- The axle joins a gearhead's output shaft to a wheel hub and carries the wheel.
- Datum: inner face of the inner bearing, outward positive.
- Two 6004 bearings (20 mm bore, inner rings 27 mm outside) at 0 to 12 and 18 to 30 mm.
- Gearhead shaft: 11.98 mm, ends at +12 mm, with a 4 × 4 × 14 mm key from -5 to +9 mm. The gearhead's face is at -11 mm.
- Hub: starts at 30 mm with a 20 mm bore, which narrows to 12 mm at 46.5 mm and ends at 62.5 mm. A key of the same size sits at 48.5 to 62.5 mm. An M6 clamp screw crosses at 40.5 mm, 11.5 mm off the axis, on the side opposite the keyway.
- A 5 mm disc with a 12 mm hole lies against the hub. Nothing may pass 75 mm.
- Loads: 820 N in the plane at 15 mm, 41 N·m of tipping, 14.8 N·m of torque either way.
- 160 a year.

The gearhead shaft ends under the inner bearing, so the axle is hollow there: a 12 mm socket in a 20 mm seat. With the keyway cut, the wall is down to about 2 mm, and the key presses at 2,470 N / 15 mm² = 165 MPa. That asks for 42CrMo4, bought at 30 HRC and turned.

A collar of 25 × 6 mm keeps the bearings apart and touches only their inner rings. The seats are 20.01 mm for a light press. From 30 mm on the diameter is 19.98 mm, so the hub slides on. Bending there is 820 N × 15 mm + 41 N·m = 53 N·m, or 68 MPa.

The socket's keyway ends in a 16.4 mm groove that gives the broach's chips somewhere to go. On the 11.98 mm stub the keyway runs out through the end. A 6.35 mm round notch takes the flank of the clamp screw, so the hub cannot slide off even when slack. Both seats and the stub are turned in one chucking to run true.

The model, in OpenSCAD:

```openscad
// Wheel axle, z outward from its inner end, which lies at -6 mm from the brief's datum.
// Sizes named _Y count from the rover's middle, where that datum is at 176.

$fn = 96;
eps = 0.01;

LEAD = 0.5;
WHEEL_W = 103;
WHEEL_Y = 191;
RECESS = 4;
DISC_Y = WHEEL_Y + WHEEL_W / 2 - RECESS;
B6004 = [20, 42, 12, 27];
BEARING_Y = 176;
COLLAR_D = 25;
COLLAR_L = 6;
HUB_Y = BEARING_Y + 2 * B6004[2] + COLLAR_L;
AXLE_Y = 170;
STEP_Y = 222;
SOCKET_L = 23;
SOCKET_KEY_L = 17;
CHIP_ROOM_D = 16.4;
CHIP_ROOM = 4;
AXLE_END_Y = 248.5;
STUB_D = 12;
SEAT_PRESS = 0.01;  // k6 in the bearings
SLIP = 0.02;        // g6 in the hub
// DIN 6885 for a 12 shaft
KEY_W = 4;
KEY_L = 14;
KEY_SHAFT = 2.5;
KEY_HUB = 1.8;
CLAMP_Y = 216.5;
CLAMP_X = 11.5;
CLAMP_NOTCH_D = 6.35;

// A solid of revolution about z, through [diameter, z] points.
module turned(points) {
    rotate_extrude()
        polygon([for (p = points) [p[0] / 2, p[1]]]);
}

AXLE_L = AXLE_END_Y - AXLE_Y;
COLLAR_Z = BEARING_Y + B6004[2] - AXLE_Y;
HUB_Z = HUB_Y - AXLE_Y;
STEP_Z = STEP_Y - AXLE_Y;
KEY_Z = DISC_Y - KEY_L - AXLE_Y;

seat = B6004[0] + SEAT_PRESS;
slip = B6004[0] - SLIP;
stub = STUB_D - SLIP;

difference() {
    turned([
        [0, SOCKET_L + 0.3 * STUB_D],
        [STUB_D, SOCKET_L],
        [STUB_D, SOCKET_KEY_L + CHIP_ROOM],
        [CHIP_ROOM_D, SOCKET_KEY_L + CHIP_ROOM],
        [CHIP_ROOM_D, SOCKET_KEY_L],
        [STUB_D, SOCKET_KEY_L],
        [STUB_D, LEAD],
        [STUB_D + 2 * LEAD, 0],
        [seat - 2 * LEAD, 0],
        [seat, LEAD],
        [seat, COLLAR_Z],
        [COLLAR_D, COLLAR_Z],
        [COLLAR_D, COLLAR_Z + COLLAR_L],
        [seat, COLLAR_Z + COLLAR_L],
        [seat, HUB_Z],
        [slip, HUB_Z],
        [slip, STEP_Z - LEAD],
        [slip - 2 * LEAD, STEP_Z],
        [stub, STEP_Z],
        [stub, AXLE_L - LEAD],
        [stub - 2 * LEAD, AXLE_L],
        [0, AXLE_L]
    ]);

    // keyway in the socket, from the inner end to the chip room
    translate([0, -KEY_W / 2, -eps])
        cube([STUB_D / 2 + KEY_HUB, KEY_W, SOCKET_KEY_L + 2 * eps]);

    // the keyway runs out through the end
    translate([STUB_D / 2 - KEY_SHAFT, 0, 0])
        rotate([90, 0, 90])
            linear_extrude(KEY_W)
                hull()
                    for (z = [KEY_Z + KEY_W / 2, AXLE_L + KEY_W])
                        translate([0, z])
                            circle(d = KEY_W);

    // notch for the clamp screw
    translate([-CLAMP_X, 0, CLAMP_Y - AXLE_Y])
        rotate([90, 0, 0])
            cylinder(d = CLAMP_NOTCH_D, h = seat, center = true);
}
```
